A short belt shaft hangs under a bracket in a robot arm and has to shift sideways to tension one of its two belts. This part carries the shaft's bearings. Heights are from the bracket's underside, at the shaft's axis.

- Bracket: 12 mm thick, with an opening 28.2 mm wide that allows 4 mm of travel, and two 4.5 mm slots 21.5 mm to either side of the axis. Screws come from above.
- Two ball bearings, 22 mm outside and 6 mm wide, from −4.5 to 1.5 mm and from 10 to 16 mm. They are already pressed on the shaft and must slide in together, with a ring between them.
- A tensioning screw pushes on the part's side at 16 mm, 14 mm from the axis.
- A turning belt flange, 27 mm across, lies below −7.5 mm. Its 13 mm hub reaches up to the lower bearing.
- That belt drives with up to 265 N, the difference between its tight and slack sides, at −16.75 mm.
- The other belt, from the motor, drives with up to 110 N at −34 mm and pulls nearly the opposite way.
- 150 a year.

The belt pulls below both bearings, so the lower one takes the most. The shaft feels both sides of the belt: I allow 130 N in the slack side, so the tight side has 395 N, together 525 N. The lower bearing then takes 525 × 29.75 / 14.5 = 1080 N. Spread over its 22 × 6 mm seat that is 8 MPa, which aluminium carries easily. The motor's belt pulls against this and eases it; I leave that out. I mill the part from 6061 and bore it in one pass, so both bearing seats share an axis.

The bore is 22.01 mm, a sliding fit, because the bearings are tight on the shaft and must enter as a set. They rest on a lip 1.5 mm thick with a 19 mm opening. A circlip groove at 16 mm closes the top.

A tube 28 mm across passes up through the bracket and gives the tensioning screw its face. Its 3 mm wall drops to 2.5 mm at the groove. Below the bracket, two ears 6 mm thick carry M4 threads for the clamping screws. The underside ends at −6 mm, 1.5 mm above the turning flange.

CAD program (build123d, mm):

```python
"""Shaft holder. Its ears lie under the nut bracket, at z = 0; the bearings slide in from above."""

import math
from build123d import *

LEAD_IN = 0.5
BEARING_FIT = 0.01
POST_TOP = 52
SPLINE_SEAT = 17
NUT_FLANGE_T = 6
NUT_HEAD_H = 10
SPLINE_NUT = dict(length=50, tail=31, pcd=30)
BRACKET_T = 12
BRACKET_TOP = POST_TOP + BRACKET_T
SPLINE_FACE, SCREW_FACE = (seat + NUT_FLANGE_T + NUT_HEAD_H for seat in (SPLINE_SEAT, BRACKET_TOP))
HTD_5M = dict(pitch=5, back=1.17, land=0.57, tooth=((0.58, 1.94), (1.07, 1.61), (1.44, 0.97), (1.65, 0)), groove=(2.16, 1.48, 10, 0.48))
SECOND_BELT = dict(HTD_5M, small=15, large=38, teeth=54, width=15)  # drives with 265 N, of 270 allowed
ROLL_NUT_PULLEY = dict(belt=SECOND_BELT, height=16.5, skirt=6, recess=40, pcd=SPLINE_NUT["pcd"])
BELT_FLANGE_H = 4
BEARING_6900 = (10, 13.8, 22, 6)
HOLDER_D, HOLDER_RIM, HOLDER_LIP, HOLDER_LIP_D, BEARING_GAP = 28, 3, 1.5, 19, 8.5
HOLDER_EARS = 43
HOLDER_EAR_R = 5.5
CLIP_22 = dict(groove=23, slot=1.1, t=1, lug=4.2, back=2.5, hole=2, gap=5.1, ear=4)  # DIN 472


def polar(radius, angle, centre=(0, 0)):
    return centre[0] + radius * math.cos(math.radians(angle)), centre[1] + radius * math.sin(math.radians(angle))


def bolt_circle(pcd, count, start=0, centre=(0, 0)):
    return [polar(pcd / 2, start + k * 360 / count, centre) for k in range(count)]


ORIGIN = (0, 0)
PINION_Z, PINION_H = SPLINE_FACE - ROLL_NUT_PULLEY["skirt"], ROLL_NUT_PULLEY["height"]
LOW_BEARING_Z = PINION_Z + PINION_H + BELT_FLANGE_H
HIGH_BEARING_Z = LOW_BEARING_Z + BEARING_6900[3] + BEARING_GAP
HOLDER_CLIP_Z = HIGH_BEARING_Z + BEARING_6900[3]
ON_END = (Align.CENTER, Align.CENTER, Align.MIN)


def half_section(*corners):
    """Half of a turned piece, from corners (diameter, z) or (diameter, z, chamfer)."""
    spots, points = [Vector(c[0] / 2, c[1]) for c in corners], []
    for k, corner in enumerate(corners):
        near = (spots[k - 1], spots[(k + 1) % len(spots)])
        points += [spots[k] + (other - spots[k]).normalized() * corner[2] for other in near] if len(corner) > 2 else [spots[k]]
    return Plane.XZ * Face(Wire.make_polygon(points))


def rounds(spots, d, z0, z1, mode=Mode.SUBTRACT):
    """Upright holes, or with Mode.ADD bosses, from z0 to z1."""
    with Locations(*[(x, y, min(z0, z1)) for x, y in spots]):
        Cylinder(d / 2, abs(z1 - z0), align=ON_END, mode=mode)


def seat(spot, d, mouth, floor):
    """A bore with a lead-in at its mouth."""
    way = math.copysign(1, floor - mouth)
    add(Pos(*spot) * Solid.revolve(half_section((0, mouth), (d + 2 * LEAD_IN, mouth), (d, mouth + way * LEAD_IN), (d, floor), (0, floor)), 360, Axis.Z), mode=Mode.SUBTRACT)


floor, groove, bore = LOW_BEARING_Z - POST_TOP, HOLDER_CLIP_Z - POST_TOP, BEARING_6900[2] + BEARING_FIT
low, top = floor - HOLDER_LIP, groove + HOLDER_RIM
with BuildPart() as holder:
    with BuildSketch():
        Circle(HOLDER_D / 2 + 2)
        with Locations(*bolt_circle(HOLDER_EARS, 2)):
            Circle(HOLDER_EAR_R)
        make_hull()
    extrude(amount=-low, dir=(0, 0, -1))
    revolve(half_section((0, 0), (HOLDER_D, 0), (HOLDER_D, top, LEAD_IN), (0, top)), Axis.Z)
    seat(ORIGIN, bore, top, floor)
    rounds([ORIGIN], CLIP_22["groove"], groove, groove + CLIP_22["slot"])
    rounds([ORIGIN], HOLDER_LIP_D, low, floor)
    rounds(bolt_circle(HOLDER_EARS, 2), 4, low, 0)

result = holder.part
```
